Upright that holds one end of a mould's hinge above a baker's deck. There are four in a machine, 6,000 a year.

Datum: the face on which the pivot pin seats, at deck level under the pin; y points inward, towards the mould.

1. Pin axis 77.4 mm above the deck. The pin's 10 mm end butts on the seat face and takes an M6 screw from outside.
2. M4 threads in the deck at x = ±30, y = 11 and 43.
3. The deck ends 29 mm outward of the seat face.
4. The mould's end sweeps past at y = 12. Its covers pass 16 mm above the deck.
5. Worst load with the mould at rest: 120 N upward on the pin, 45 mm inward of the seat.
6. Heat from the mould, batter and wet cloths.

The load's lever governs: 120 N × 45 mm = 5.4 Nm bends the upright inward or outward. The upright is 30 mm wide all the way up to the pin. In 3 mm sheet the stress is 5,400 / 45 = 120 MPa. In 2 mm sheet it would be 270, over the 210 of stainless 304 even when cold, and the bracket would bend.

Heat sets the width. The mould and its pin can heat the upright to 100 °C or more. At 100 °C 304 keeps only about 157 MPa, and at 200 °C about 127, still over the 120. An upright that tapered to a round top of 10 mm radius would be 20.8 mm wide just below the pin's seat. The stress there would be 5,400 / 31 = 173 MPa, which the steel bears cold; at 100 °C it is 16 too much, and the upright could take a lasting bend.

I cut it by laser and bend it once, with a 4 mm inside radius. The upright keeps its 30 mm from the bend up to a round top of 15 mm radius. The 6.6 mm hole gives the M6 screw some play for lining up the two ends of the hinge.

The foot is 74 × 60 mm and reaches inward under the mould. Its two ears run forward beside the bend, so the base is longer than the upright's bend line alone would allow. Round reliefs of 3 mm keep the bend from tearing. Tumbling takes off the sharp edges.

The model, in CadQuery:

```python
"""Bracket. z = 0 is the deck; y = 0 is the upright's outer face, so the pin's seat, the brief's datum, lies at y = 3."""

import cadquery as cq

M4_HOLE = 4.5
M6_HOLE = 6.6
BRACKET_T = 3
BRACKET_R = 4
BRACKET_FOOT, BRACKET_RELIEF, UPRIGHT_W, UPRIGHT_TOP = (74, 60), 3, 30, 30  # no taper: the hot steel needs the full width at the pin
BRACKET_SCREWS = [(s * 30, y) for s in (-1, 1) for y in (14, 46)]
HEATER_D = 8
HEATER_Z = 24
PINCH = 0.4
CLAMP_Z = HEATER_Z + HEATER_D / 2 - PINCH
CLAMP_T = 0.5
PILLAR_L = 20
PAD = (112, 206, 12)
LINER_T = 0.5
LINER_Z = CLAMP_Z + CLAMP_T + PILLAR_L
COVER_T = 0.8
COVER_Z = LINER_Z + LINER_T + PAD[2] + COVER_T
STUD_H = 16
AXIS_H = COVER_Z + STUD_H


def upright():
    """The bracket's upright above its bend, about the pivot hole."""
    drop = AXIS_H - BRACKET_T - BRACKET_R
    return (
        cq.Workplane("XZ", origin=(0, 0, AXIS_H))
        .moveTo(-UPRIGHT_W / 2, -drop)
        .lineTo(UPRIGHT_W / 2, -drop)
        .lineTo(UPRIGHT_TOP / 2, 0)
        .threePointArc((0, UPRIGHT_TOP / 2), (-UPRIGHT_TOP / 2, 0))
        .close()
        .moveTo(0, 0)
        .circle(M6_HOLE / 2)
        .extrude(-BRACKET_T)
    )


def bracket_foot():
    """The foot, whose ears reach forward on both sides of the upright's bend."""
    corner = BRACKET_T + BRACKET_R
    inner = UPRIGHT_W / 2
    outer = inner + BRACKET_RELIEF
    middle, end = (inner + outer) / 2, corner + BRACKET_RELIEF / 2
    relief = (
        cq.Workplane("XY")
        .moveTo(-outer, 0)
        .lineTo(-outer, corner)
        .threePointArc((-middle, end), (-inner, corner))
        .lineTo(inner, corner)
        .threePointArc((middle, end), (outer, corner))
        .lineTo(outer, 0)
        .close()
        .extrude(BRACKET_T)
    )
    return (
        cq.Workplane("XY")
        .center(0, 1 + BRACKET_FOOT[1] / 2)
        .rect(*BRACKET_FOOT)
        .extrude(BRACKET_T)
        .edges("|Z")
        .fillet(2)
        .faces(">Z")
        .workplane(origin=(0, 0, 0))
        .pushPoints(BRACKET_SCREWS)
        .hole(M4_HOLE)
        .cut(relief)
    )


corner = BRACKET_T + BRACKET_R
bend = (
    cq.Workplane("YZ")
    .center(corner, corner)
    .circle(corner)
    .circle(BRACKET_R)
    .extrude(UPRIGHT_W / 2, both=True)
    .intersect(cq.Workplane("XY").box(UPRIGHT_W, corner, corner, centered=(True, False, False)))
)

result = bracket_foot().union(bend).union(upright())
```
